The fixed half of a quadcopter's outrunner motor needs one body that holds stator and bearings to the arm. Datum is the arm's top face on the motor's axis. Four M3 screws come up on a 16 mm circle and end at z = 2.5 mm. The stator has an 11 mm bore, is 7 mm high and stands with its lower face at z = 6; its winding hangs down to 4.8, and three wires leave toward the arm's root. The shaft's 4 mm journal runs from z = 1.5 to 16, in two bearings of 9 mm outside diameter and 4 mm width. A 6 mm washer, screwed to the journal's lower end, bears on the lower bearing's inner ring from below; the screw's head reaches down to z = -0.4, into a pocket in the arm. A spinning bell of 27.9 mm diameter surrounds all this from z = 5.6 up. The shaft pulls up with 14 N, and the stator reacts 0.19 N m at 30,000 rpm. Outdoor air blows through. 8,000 a year.

Bearing seats and stator seat must share one axis, since the rotor runs close round the stator. That makes this a turned part, in 7075-T6 for light weight and strong threads.

The bearings go to the column's ends, at z = 1.5 and z = 11, so their centres are 9.5 mm apart. Their seats are 8.99 mm, a press of 0.01 mm. Between them the bore shrinks to 7.8 mm, and the 14 N pulls the lower bearing against that shoulder.

The column is 10.97 mm outside, which leaves 0.03 mm for retaining compound in the stator. A 12.6 mm step sets the stator's height. The wall round the upper bearing is 0.99 mm.

The foot is 3 mm thick, so each screw has 2.5 mm of thread and stops short of the winding. Milling reduces the foot to four lugs 5 mm wide, tied in pairs by bridges. The wires leave by the notch between the pairs on the side of the arm's root.

CAD program (FreeCAD, mm):

```python
"""Motor base."""

import FreeCAD as App
import Part
from FreeCAD import Vector
import math

MOTOR_HOLES = 16  # four M3 across the diagonals
BASE_T, BASE_D, LUG_W, LUG_R = 3, 24, 5, 11.6  # the motor's screws end 0.5 inside the base, 2.3 under the winding
BASE_BRIDGE = [(10.8, 2.3, 0.5), (8.5, 5, 1.1)]
BASE_WINDOW = [(9.6, 2, 1.1), (7.8, 4.2, 1.1), (6.6, 2.9, 1.1)]
BASE_NOTCH = [(6.6, 3, 1.1)]
BRIDGE_RELIEF, BRIDGE_RISE = [(11.2, 4.4, 1.1), (7.6, 4.4, 1.1)], 0.6
COLUMN_D, COLUMN_H, SHOULDER_D, COLUMN_BORE = 11, 15, 12.6, 7.8
STATOR_SEAT_D = COLUMN_D - 0.03  # room for the retaining compound
BEARING_W = 4
BEARING_SEAT_D = 8.99
BEARING_Z = (1.5, COLUMN_H - BEARING_W)
STATOR_Z = 6
LEAD_IN = 0.3


def both(half):
    """The corners of a symmetric outline, from those at +y."""
    return [*half, *[(x, -y, *r) for x, y, *r in half[::-1] if y]]


def flipped(corners):
    return [(x, -y, *r) for x, y, *r in corners[::-1]]


def pairs(*places):
    return [(x, side * y) for x, y in places for side in (-1, 1)]


def square(size, x=0):
    return pairs((x - size / 2, size / 2), (x + size / 2, size / 2))


def outline(corners):
    """A face inside corners (x, y, radius)."""
    spots, edges, ends = [Vector(c[0], c[1], 0) for c in corners], [], []
    for k, (spot, corner) in enumerate(zip(spots, corners)):
        back, on = (spots[k - 1] - spot).normalize(), (spots[(k + 1) % len(spots)] - spot).normalize()
        half, radius = back.getAngle(on) / 2, corner[2]
        reach = radius / math.tan(half)
        middle = spot + (back + on).normalize() * (radius * (1 / math.sin(half) - 1))
        ends.append((spot + back * reach, middle, spot + on * reach))
    for k, (start, middle, end) in enumerate(ends):
        assert (start - ends[k - 1][2]).dot(spots[k] - spots[k - 1]) > 0, f"the radius at {corners[k]} is too large"
        edges.append(Part.LineSegment(ends[k - 1][2], start).toShape())
        edges.append(Part.Arc(start, middle, end).toShape())
    return Part.Face(Part.Wire(edges))


def turned(profile):
    """The half section (radius, z) of a round piece, to be revolved about Z."""
    points = [Vector(r, 0, z) for r, z in profile]
    return Part.Face(Part.makePolygon(points + points[:1]))


MOTOR_SCREWS = square(MOTOR_HOLES / math.sqrt(2))
BASE_PROFILE = [(BEARING_SEAT_D / 2 + LEAD_IN, 0), (BASE_D / 2, 0), (BASE_D / 2, BASE_T), (SHOULDER_D / 2, BASE_T), (SHOULDER_D / 2, STATOR_Z), (STATOR_SEAT_D / 2, STATOR_Z),
                (STATOR_SEAT_D / 2, COLUMN_H - LEAD_IN), (STATOR_SEAT_D / 2 - LEAD_IN, COLUMN_H), (BEARING_SEAT_D / 2 + LEAD_IN, COLUMN_H), (BEARING_SEAT_D / 2, COLUMN_H - LEAD_IN),
                (BEARING_SEAT_D / 2, BEARING_Z[1]), (COLUMN_BORE / 2, BEARING_Z[1]), (COLUMN_BORE / 2, BEARING_Z[0] + BEARING_W), (BEARING_SEAT_D / 2, BEARING_Z[0] + BEARING_W), (BEARING_SEAT_D / 2, LEAD_IN)]


def spun(corners, angle):
    c, s = math.cos(math.radians(angle)), math.sin(math.radians(angle))
    return [(x * c - y * s, x * s + y * c, *r) for x, y, *r in corners]


def base_plan():
    """Four lugs, with a bridge on each side and a notch at each end; the wires leave by the inner notch. Also the bridges' windows and reliefs."""
    lug, corners = [(LUG_R, -LUG_W / 2, 0.5), (LUG_R, LUG_W / 2, 0.5)], []
    for k in range(4):
        between = BASE_BRIDGE if k % 2 else BASE_NOTCH
        corners += spun([*flipped(between), *between], 90 * k) + spun(lug, 90 * k + 45)
    windows, reliefs = [[outline(spun(both(shape), angle)) for angle in (-90, 90)] for shape in (BASE_WINDOW, BRIDGE_RELIEF)]
    return outline(corners), windows, reliefs


plan, windows, reliefs = base_plan()
base = turned(BASE_PROFILE).revolve(Vector(0, 0, 0), Vector(0, 0, 1), 360)
base = base.common(plan.extrude(Vector(0, 0, COLUMN_H)))
for window in windows:
    base = base.cut(window.extrude(Vector(0, 0, BASE_T)))
for relief in reliefs:
    base = base.cut(relief.extrude(Vector(0, 0, BRIDGE_RISE)))
for x, y in MOTOR_SCREWS:
    base = base.cut(Part.makeCylinder(1.5, BASE_T, Vector(x, y, 0)))  # M3

result = base.removeSplitter()
Part.show(result)
```
